A motor's driver board needs a housing that also bolts the whole motor to its yoke. Measure z from the yoke's face toward the motor, with x toward the cable side, in mm.

- Yoke: four M3 screws on a 27 circle at 45 degrees to x. They carry 0.68 N m and a 98 N pull.
- An 11 mm cable bundle passes along the axis.
- Motor frame: 46.1 across, seam at z 12, with a 44.1 recess 0.5 deep. Four M2.5 threads on a 38 circle, at 45 degrees to x, start at z 12.5.
- Board: 42 across, rear face at z 8.2, cut back 2.9 either side of each M2.5 line, with the corners this leaves on the rim rounded 1. On the cable side it is 23 wide and ends straight at x 20. Its screw heads reach z 6.2.
- Two sockets on the board open toward +x, with mouths at x 20 (power) and 19.6. They span y −11.4 to 11.2. The power socket's top is at z 3.0 from its mouth in to x 14.5, then at z 3.8 to x 11.7, and must not lift when its plug is pulled rearward.
- 3,000 a year, outdoors under a shell.

All the motor's load passes through this piece to the yoke, and it has to fit closely round a board. 3,000 a year doesn't call for a casting tool, so it is turned from 6061-T6 bar, then milled and anodised.

The wall is 1 mm. Four bosses 4.8 mm wide reach in from it to carry countersunk M2.5 screws, and their ends stand 0.5 mm proud at 44.0 mm diameter to centre the cover in the frame. The floor varies with what lies above it: 3.5 mm on ribs at the M3 threads, 2.8 mm where the power socket reaches in behind the window, so that it stops the socket after 0.2 mm, and 1.5 mm at the window, where the plugs come in. At 98 N each M3 thread takes 25 N.

The window's flanks run parallel to the nearest screw lines, which leaves those bosses whole and opens it to about 25 mm. The floor ends in a flat at x 19.7, so the power socket's mouth isn't buried. The cable hole is 12.5 mm.

The part in CadQuery (millimetres):

```python
"""Rear cover."""

from math import hypot, radians, sin, tan
import cadquery as cq

BODY_D = 46.1
BORE_D = 12.5
WALL = 1.0
INSIDE_D = BODY_D - 2 * WALL
EDGE = 0.5
SEAM_EDGE = 0.1
M3 = (3.0, 0.5)
MOUTH = 0.3  # a tapped hole's countersink is this much wider than its thread
COVER_L = 12.0
COVER_FLOOR, FLOOR_D = 2.5, 21.8  # the floor is this thick round the cable hole
SOCKET_STOP_AT = 2.8  # further out it lies 0.2 over the power socket, and stops it when the plug is pulled rearward
FLAT_X = 19.7
HOLE_COUNT, HOLE_START = 4, 45
MOUNT_PCD, MOUNT_DEPTH = 27.0, 3.5
SCREW_PCD, SCREW_HOLE_D = 38.0, 2.7
SINK_D = 5.6
BOSS_W, BOSS_FILLET = 4.8, 2.1
PILOT_L, PILOT_D = 0.5, INSIDE_D - 0.1  # the bosses' ends centre the cover in the motor's frame
WINDOW_FLOOR, WINDOW_FLANK = 1.5, 4.8  # the flank is measured from the line of the next screw
WINDOW_BACK = 16.0


def bosses(from_r, width, height):
    """Four round-nosed fingers that reach in from the rim, on the lines of the screws."""
    return (
        cq.Workplane("XY")
        .polarArray((from_r + BODY_D / 2) / 2, HOLE_START, 360, HOLE_COUNT)
        .slot2D(BODY_D / 2 - from_r + width, width)
        .extrude(height)
    )


def room(d, nose_pcd, corner, height):
    """A round hollow between four bosses whose noses are centred on nose_pcd."""

    def at_wall(edge):
        c = edge.Center()
        return abs(hypot(c.x, c.y) - d / 2) < 0.01 and abs(c.y) > BOSS_W

    return (
        cq.Workplane("XY")
        .circle(d / 2)
        .extrude(height)
        .cut(bosses(nose_pcd / 2, BOSS_W, height))
        .edges("|Z")
        .filter(at_wall)
        .fillet(corner)
    )


def window(height):
    """A wedge that opens toward +X, its flanks parallel to the lines of the two screws."""
    apex = WINDOW_FLANK / sin(radians(HOLE_START))
    side = [(x, (x - apex) * tan(radians(HOLE_START))) for x in (INSIDE_D / 2, WINDOW_BACK)]
    return (
        cq.Workplane("XY")
        .polyline(side + [(x, -y) for x, y in reversed(side)])
        .close()
        .extrude(height)
        .edges("|Z")
        .edges("<X")
        .fillet(BOSS_FILLET)
    )


cover = cq.Workplane("XY").circle(BODY_D / 2).extrude(COVER_L).faces(">Z").edges().chamfer(SEAM_EDGE)
flat = cq.Workplane("XY").box(BODY_D, BODY_D, COVER_L, centered=(False, True, False))
cover = cover.cut(flat.translate((FLAT_X, 0, 0))).faces("<Z").edges().chamfer(EDGE)

# Hollow for the board; ribs carry the mounting threads
cover = (
    cover
    .cut(room(INSIDE_D, SCREW_PCD, BOSS_FILLET, COVER_L).translate((0, 0, MOUNT_DEPTH)))
    .cut(room(INSIDE_D, MOUNT_PCD, BOSS_FILLET, MOUNT_DEPTH - SOCKET_STOP_AT).translate((0, 0, SOCKET_STOP_AT)))
    .cut(cq.Workplane("XY", origin=(0, 0, COVER_FLOOR)).circle(FLOOR_D / 2).extrude(SOCKET_STOP_AT - COVER_FLOOR))
)

# Pilots on the bosses
pilots = bosses(SCREW_PCD / 2, BOSS_W, PILOT_L).intersect(
    cq.Workplane("XY").circle(PILOT_D / 2).extrude(PILOT_L)
)
cover = cover.union(pilots.translate((0, 0, COVER_L)))

# Window for the sockets
cover = cover.cut(window(COVER_L).translate((0, 0, WINDOW_FLOOR)))

cover = (
    cover.faces("<Z")
    .workplane(origin=(0, 0, 0))
    .cskHole(BORE_D, BORE_D + 2 * EDGE, 90)
    .faces("<Z")
    .workplane(origin=(0, 0, 0))
    .polarArray(MOUNT_PCD / 2, HOLE_START, 360, HOLE_COUNT)
    .cskHole(M3[0], M3[0] + MOUTH, 90)
    .faces("<Z")
    .workplane(origin=(0, 0, 0))
    .polarArray(SCREW_PCD / 2, HOLE_START, 360, HOLE_COUNT)
    .cskHole(SCREW_HOLE_D, SINK_D, 90)
)

result = cover
```
